Inside a robot's waist joint, a servo's horn drives the centre gear of a compact planetary stage with 25.3 N m, in both directions. Measured from the horn's face, the centre gear occupies 6.5 to 17.5 mm and has a hexagonal bore 10.1 mm across flats; a bearing of 10 mm bore and 5 mm width follows from 18 mm. The horn is 48 mm across, with six M4 threads on a 40 mm circle and a pilot 17 mm in diameter and 3 mm high, and planet gears sweep over it from 6.5 mm outward, so nothing outside the centre gear may stand higher. Two shafts a year are needed, and the stage runs in grease.

Only 6.5 mm lies between horn and planets, so flange and shaft are one piece, turned from 42CrMo4.

The flange is 50 mm across and 6 mm thick, which leaves 0.5 mm to the planets. Its six screws are countersunk for the same reason. The countersinks, 9 mm wide, reach 24.5 mm from the axis and would notch a flange of the horn's 48 mm by 0.5 mm, with sharp edges; at 50 mm the rim stays whole, 0.5 mm wide at its narrowest, and turns 1 mm clear of the ring gear, which is relieved to 52 mm there. A 17.1 mm recess, 3.5 mm deep, centres it on the pilot. A 12 mm neck rises to 6.5 mm and gives the gear a face to be pressed against.

The hexagon is milled 10.12 mm across flats, 0.02 mm over the gear's bore, so a change of direction causes no knock. Its torsion is 25,300 / (0.188 x 10.12³) = 130 MPa. That would use most of what 6061-T6 bears in shear, hence steel.

Beyond 18 mm a 10.005 mm journal takes the bearing with a light press and ends at 24 mm, 1 mm past it.

The model, in OpenSCAD:

```openscad
// Sun shaft.

$fn = 96;
eps = 0.01;

CLEAR_M4 = 4.5;
LEAD_IN = 0.5;
TIGHT = 0.01;
BEARING_6800 = [19, 10, 5];  // outside, bore, width
HEX_TIGHT = 0.02;  // the hexagon is milled to suit the gear's broached bore, and pressed, so that nothing knocks when the load turns round
L_LENGTH = 126;
SHORT_LENGTH = 108;
L_HORN_D = 48;
L_PILOT_D = 17;
L_PILOT = 3;
L_CIRCLE = 40;  // six M4 in the horn
KNEE_PLAY = 0.5;
SUN_FLANGE = 6;
SUN_FLANGE_D = L_HORN_D + 2;  // the countersinks would notch a rim as wide as the horn
SUN_HEX = 10.1;
SUN_NECK_D = 12;

PILOT_BORE = L_PILOT_D + 0.1;
PILOT_DEPTH = L_PILOT + 0.5;
KNEE_ROOM = L_LENGTH - SHORT_LENGTH;
SUN_JOURNAL = BEARING_6800[1] + TIGHT / 2;  // k5
SUN_END = KNEE_ROOM + BEARING_6800[2] + 1;
COUNTERSINK = 9;

module ring(diameter, count) {
    for (n = [0 : count - 1])
        rotate([0, 0, 360 * n / count])
            translate([diameter / 2, 0, 0])
                children();
}

module hexagon(across_flats) {
    circle(d = across_flats / cos(30), $fn = 6);
}

// 90 degree countersunk hole, down from z = 0
module countersunk_hole(diameter, sink_diameter, depth) {
    sink = (sink_diameter - diameter) / 2;
    translate([0, 0, -depth - eps])
        cylinder(d = diameter, h = depth + 2 * eps);
    translate([0, 0, -sink])
        cylinder(r1 = diameter / 2, r2 = sink_diameter / 2 + eps, h = sink + eps);
}

module journal() {
    r = SUN_JOURNAL / 2;
    rotate_extrude()
        polygon([
            [0, 0],
            [r, 0],
            [r, SUN_END - LEAD_IN],
            [r - LEAD_IN, SUN_END],
            [0, SUN_END]
        ]);
}

difference() {
    union() {
        cylinder(d = SUN_FLANGE_D, h = SUN_FLANGE);
        cylinder(d = SUN_NECK_D, h = SUN_FLANGE + KNEE_PLAY);  // the sun is pressed up to it
        linear_extrude(KNEE_ROOM)
            hexagon(SUN_HEX + HEX_TIGHT);
        journal();
    }
    translate([0, 0, -eps])
        cylinder(d = PILOT_BORE, h = PILOT_DEPTH + eps);
    translate([0, 0, SUN_FLANGE])
        ring(L_CIRCLE, 6)
            countersunk_hole(CLEAR_M4, COUNTERSINK, SUN_FLANGE);
}
```
